A gripper finger is kept upright by this passive link, which pushes along the line between its two pivots, 76 mm apart, with up to 467 N. At the base it straddles a case 30 mm thick and turns together with a shaft, whose front end is 6 mm with two flats 4.47 mm apart and whose rear head is 7.025 mm and knurled; measured from the case's mid-plane, the 12 mm flanges of the shaft's acetal bushes face outward at ±16.0 mm. At the other end a 6 mm pin with clips at ±12.05 mm holds the finger's tongue, 12.0 mm wide over its bushes, and the finger leaves 6.7 mm of room above the pin. The pivots run wet with coolant and without grease, and the yearly need is 300.

The link must locate the finger sideways without extra washers. Raised pads inside its base eyes therefore run directly on the bush flanges. They stand 32.2 mm apart, which leaves 0.1 mm on each side. Beyond the eyes the gap opens to 35.4 mm, so only the pads touch. The arms' ends flare by 15° to slide over the flanges.

It is milled from 7075-T6 as one fork and anodised against the coolant. Each arm is 5.3 × 9.5 mm. The link has a 3.7 mm knee at mid-length, so the 467 N also bends it, but compression and bending together stay below 20 MPa.

The front hole is broached with two flats 4.5 mm apart, so that the shaft turns with the link and wear stays in the bushes. The rear hole is a plain 7 mm bore for the knurled head. At the finger the link is 24 mm wide with a 12.2 mm slot.

The part in FreeCAD (millimetres):

```python
"""Right outer link."""

from math import cos, radians, sin, tan
import FreeCAD as App
import Part
from FreeCAD import Vector

LEAD_IN = 0.4  # chamfer at the round bores
LINK_L, LINK_W = 76, 9.5
KNEE_ANGLE, KNEE_R = 6, 60  # each leg's angle to the line of the pivots
BASE_EYE_R, TIP_EYE_R, NECK_R = 6, 5.6, 4.5
DRIVE_EYE_R = 7.5  # the fork's profile starts 1 mm beyond this, clear of the base eyes
FORK_W, FORK_GAP, CROTCH, CROTCH_R = 46, 35.4, 37.5, 10
OUTER_GAP, EYE_PAD_RUN = 32.2, 4  # pads inside the outer link's eyes run on the bushes' flanges
FORK_LEAD_FROM, FORK_LEAD_ANGLE = 4, 15  # lead-in at the tip of each arm
TIP_W, RAMP_FROM, RAMP_TO, RAMP_R = 24, 33, 57, 15
SLOT_W, SLOT_DEPTH, SLOT_R = 12.2, 12, 2.2
PIN_D = 6
OUTER_AF = 4.5
OUTER_HEAD_D = 7
UP, DOWN = Vector(0, 0, 1), Vector(0, 0, -1)


def rounded_face(corners):
    """A flat polygon from pairs of a corner point and its radius."""
    edges, ends = [], []
    for i, (p, r) in enumerate(corners):
        if r:
            a = (corners[i - 1][0] - p).normalize()
            b = (corners[(i + 1) % len(corners)][0] - p).normalize()
            half = a.getAngle(b) / 2
            run = r / tan(half)
            middle = p + (a + b).normalize() * (r / sin(half) - r)
            ends.append((p + a * run, middle, p + b * run))
        else:
            ends.append((p, None, p))
    for i, (start, middle, end) in enumerate(ends):
        edges.append(Part.LineSegment(ends[i - 1][2], start).toShape())
        if middle is not None:
            edges.append(Part.Arc(start, middle, end).toShape())
    return Part.Face(Part.Wire(edges))


def seat(d, depth, top, direction):
    """A bore with its lead-in."""
    return [
        Part.makeCylinder(d / 2, depth, top, direction),
        Part.makeCone(d / 2 + LEAD_IN, d / 2, LEAD_IN, top, direction),
    ]


def link_outline():
    """Seen along the pins: the base pivot at the origin, the finger pivot on +X."""
    knee, half = -LINK_L / 2 * tan(radians(KNEE_ANGLE)), LINK_W / 2 / cos(radians(KNEE_ANGLE))
    z, height = -FORK_W, 2 * FORK_W
    legs = rounded_face([
        (Vector(0, -half, z), 0),
        (Vector(LINK_L / 2, knee - half, z), KNEE_R),
        (Vector(LINK_L, -half, z), 0),
        (Vector(LINK_L, half, z), 0),
        (Vector(LINK_L / 2, knee + half, z), KNEE_R),
        (Vector(0, half, z), 0),
    ]).extrude(Vector(0, 0, height))
    base_eye = Part.makeCylinder(BASE_EYE_R, height, Vector(0, 0, z))
    tip_eye = Part.makeCylinder(TIP_EYE_R, height, Vector(LINK_L, 0, z))
    tip_eye.rotate(Vector(LINK_L, 0, 0), UP, 180)
    outline = legs.fuse([base_eye, tip_eye]).removeSplitter()
    necks = [
        e for e in outline.Edges
        if e.BoundBox.ZLength > FORK_W
        and 0.01 < min(e.CenterOfMass.x, LINK_L - e.CenterOfMass.x) < BASE_EYE_R - 0.01
    ]
    return outline.makeFillet(NECK_R, necks)


def fork_outline(eye_gap):
    """Seen across the pins: wide over the case, narrow and slotted at the finger."""
    start, end = -DRIVE_EYE_R - 1, LINK_L + TIP_EYE_R + 1
    flare = BASE_EYE_R * tan(radians(FORK_LEAD_ANGLE))

    def whole(*half):
        corners = [*half, *[(x, -z, r) for x, z, r in half[::-1]]]
        face = rounded_face([(Vector(x, -FORK_W, z), r) for x, z, r in corners])
        return face.extrude(Vector(0, 2 * FORK_W, 0))

    outline = whole(
        (end, TIP_W / 2, 0),
        (RAMP_TO, TIP_W / 2, RAMP_R),
        (RAMP_FROM, FORK_W / 2, RAMP_R),
        (start, FORK_W / 2, 0),
    )
    gap = whole(
        (CROTCH, FORK_GAP / 2, CROTCH_R),
        (BASE_EYE_R + EYE_PAD_RUN, FORK_GAP / 2, CROTCH_R),
        (BASE_EYE_R, eye_gap / 2, 0),
        (-FORK_LEAD_FROM, eye_gap / 2, 0),
        (-FORK_LEAD_FROM - BASE_EYE_R, eye_gap / 2 + flare, 0),
    )
    slot = whole(
        (LINK_L + FORK_LEAD_FROM + BASE_EYE_R, SLOT_W / 2 + flare, 0),
        (LINK_L + FORK_LEAD_FROM, SLOT_W / 2, 0),
        (LINK_L - SLOT_DEPTH, SLOT_W / 2, SLOT_R),
    )
    return outline.cut([gap, slot])


def outer_front_hole():
    """A round hole with a flat on each side of its axis."""
    hole = Part.makeCylinder(PIN_D / 2, FORK_W)
    flats = Part.makeBox(OUTER_AF, 2 * PIN_D, FORK_W, Vector(-OUTER_AF / 2, -PIN_D, 0))
    hole = hole.common(flats)
    hole.rotate(Vector(0, 0, 0), UP, 90 + KNEE_ANGLE)
    return hole


def fork(eye_gap):
    """A link without its base holes; +Z is the front."""
    link = link_outline().common(fork_outline(eye_gap))
    return link.cut(
        seat(PIN_D, TIP_W / 2, Vector(LINK_L, 0, TIP_W / 2), DOWN)
        + seat(PIN_D, TIP_W / 2, Vector(LINK_L, 0, -TIP_W / 2), UP)
    )


def make_right_outer_link():
    link = fork(OUTER_GAP).cut(outer_front_hole())
    link = link.cut(seat(OUTER_HEAD_D, FORK_W / 2, Vector(0, 0, -FORK_W / 2), UP))
    return link.removeSplitter()


result = make_right_outer_link()
Part.show(result)
```
